When a robot's arm falls or is driven past its forward limit, this buffer, fixed to the iron arm, meets a round iron boss 213 mm from the shoulder axis. The gap between its seat and the boss is 40 mm at the stop position and may close by no more than 17 mm after that; at the seat there is 18 mm free round the axis of an M12 thread 21 mm deep. It must bear the drive's 11,000 N·m peak torque without damage, and absorb an estimated 4.5 kJ once, after which it is replaced; 480 a year.

Urethane takes about 5.3 J per cubic centimetre, so 4.5 kJ would need some 850 cm³. The space holds about 40. A metal that squashes steadily is the way out, and 5052 aluminium is ductile enough to upset without splitting.

The body is 32 mm across and 40 mm high. Peak torque presses on it with 11,000 / 0.213 = 52 kN, or 64 MPa over its section, well below yield, though the round boss will press a shallow dent into the end face. In an overrun it should shorten by about 15 mm at a mean force of 4,500 / 0.015 = 300 kN. That is inside the 17 mm allowed, but only just, and has to be tested.

Body and M12 stud are turned in one piece from bar. A groove 3 mm wide at the stud's root lets the thread run out, so the body seats flat on the iron and the stud carries none of the blow.

The model, in FreeCAD:

```python
"""Small bumper."""

import FreeCAD as App
import Part
from FreeCAD import Vector


def sleeve(bore, outside, z0, z1):
    """Half section of a ring."""
    r, big = bore / 2, outside / 2
    return [(r, z0), (big, z0), (big, z1), (r, z1)]


def headed(shank, length, head, height):
    """Half section of a pin whose head bears at z = 0."""
    return [(0, -length), (shank / 2 - 1, -length), (shank / 2, 1 - length), (shank / 2, 0), (head / 2, 0), (head / 2, height - 1), (head / 2 - 1, height), (0, height)]


class Bumper:
    """A solid buffer on a stud. Pressed by 40% of its height, one of urethane takes 5.3 J a cubic centimetre."""

    def __init__(self, d, height, edge, thread, stud):
        self.d = d
        self.height = height
        self.edge = edge
        self.thread = thread
        self.stud = stud


SMALL_BUMPER = Bumper(32, 40, 1, 12, 18)
STUD_RELIEF, STUD_RELIEF_WIDTH = 9.4, 3
SMALL_BUMPER_SECTION = headed(SMALL_BUMPER.thread, SMALL_BUMPER.stud, SMALL_BUMPER.d, SMALL_BUMPER.height)


def turned(section):
    """A half section (radius, z) revolved about the Z axis."""
    points = [Vector(r, 0, z) for r, z in section]
    face = Part.Face(Part.makePolygon(points + points[:1]))
    return face.revolve(Vector(0, 0, 0), Vector(0, 0, 1), 360)


bumper = turned(SMALL_BUMPER_SECTION)
bumper = bumper.cut(turned(sleeve(STUD_RELIEF, SMALL_BUMPER.d, -STUD_RELIEF_WIDTH, 0)))

result = bumper.removeSplitter()
Part.show(result)
```
